When clamp pliers lock, this strut carries 7.4 kN from a pivot in the moving handle (6.5 mm rivet) to the fixed handle. Taking that pivot as datum, x rearward and y up, its rear end must bear at once on a screw's flat tip at x = 66.6 and on the flat back of a channel at y = 33.3, slide there as the screw is set, and turn. It passes a 5.6 mm slot between two lips, whose inner faces are at y = 20.3 and which must retain it once it has entered by a 9.4 mm wide keyhole. Locked, it rests on a release lever's floor, 36 mm behind the pivot and 2.6 mm below it; the lever itself turns on a rivet 25.5 mm behind the pivot and 1.1 mm above it. Lifting that floor must fold the joint with force first and travel later, and the spring then folds it to 50°, where it stops on the handle's back, whose inner face, arched towards the pivot at 102 mm radius, passes 9.3 mm from it. Yearly need: 60,000.

A flat blank does it: 5 mm C45, stamped and hardened to 48 HRC, with 0.3 mm a side in the slot. A round heel of 6.6 mm radius touches screw and channel together and can roll and slide on both. Its centre is 65.7 mm from the pivot. The strut is just over 11 mm deep at its narrowest, so compression is about 7400 / 56 = 132 MPa.

Below the strut a hump reaches rearward. Its 80 mm arc rolls on the rising floor, so the contact starts near the lever's pivot, where the force is greatest, and moves away from it as the stroke grows. The nose beyond the pivot lands on the handle's back at 50°.

A 6 mm round lug, half sheared 2 mm out of the heel, is too wide for the slot but passes the keyhole. It costs no extra piece. The 6.7 mm hole is larger than the thickness, so its punch lasts.

CAD program (CadQuery, mm):

```python
"""Toggle link, drawn from the centre of its heel, with x along the strut and the pivot at x = -65.7.

Locked, this x axis rises 24 degrees rearward. C and T are places in the pliers, with x along the screw.
"""

from math import dist
import cadquery as cq

C = (25, -27.3)  # link in the moving handle, 0.6 mm past the line from T to that handle's pivot on the jaw
T = (85, -0.6)  # centre of the link's round heel
PLAY = 0.2  # on a rivet's shank, and on each side of a jaw
FRAME_T = 2.5
GRIP_R = 8.5
HANDLE_W = 6.7
LINK_T = 5
LINK_L = dist(C, T)
HEEL_R = GRIP_R - FRAME_T - T[1]  # lies against the screw's flat tip and the back of the channel
HEEL = [(HEEL_R, side * (HEEL_R + 0.35), HEEL_R) for side in (-1, 1)]
HUMP = [(-35.5, -5.4, 2.5), (-39, -14, 2.5), (-28, -20.5, 80), (-15.3, -24.4, 2.5), (-14.5, -18, 4), (-29, -5.3, 2.5)]
LINK_NOSE = [(-LINK_L, 7.1, 10), (-LINK_L - 10.5, 4.5, 2.5), (-LINK_L - 10.5, -2, 2.5), (-LINK_L - 1, -7.3, 7)]  # meets the moving handle's back when that is open
LINK_EDGE = [*LINK_NOSE, *HUMP, *HEEL, (-25, 5.4, 50)]
KEEPER_D, KEEPER_H = 6, 2  # a lug, half sheared from the heel, that the handle's lip keeps in the channel
LINK_RIVET = (6.5, 8.4, 1.9, 2 * HANDLE_W)
LINK_HOLE = LINK_RIVET[0] + PLAY


def outline(corners):
    """A face from corners (x, y, radius), drawn anticlockwise."""
    points = [(x, y) for x, y, _ in corners]
    sketch = cq.Sketch().polygon([*points, points[0]])
    for x, y, r in corners:
        if r:
            sketch = sketch.reset().vertices(cq.selectors.NearestToPointSelector((x, y, 0))).fillet(r)
    return sketch.reset()


link = (
    cq.Workplane("XY")
    .placeSketch(outline(LINK_EDGE))
    .extrude(LINK_T / 2, both=True)
    .faces(">Z")
    .workplane(origin=(-LINK_L, 0, 0))
    .hole(LINK_HOLE)
    .faces(">Z")
    .workplane(origin=(0, 0, 0))
    .circle(KEEPER_D / 2)
    .extrude(KEEPER_H)
    .faces("<Z")
    .workplane(origin=(0, 0, 0))
    .circle(KEEPER_D / 2)
    .cutBlind(-KEEPER_H)
)

result = link
```
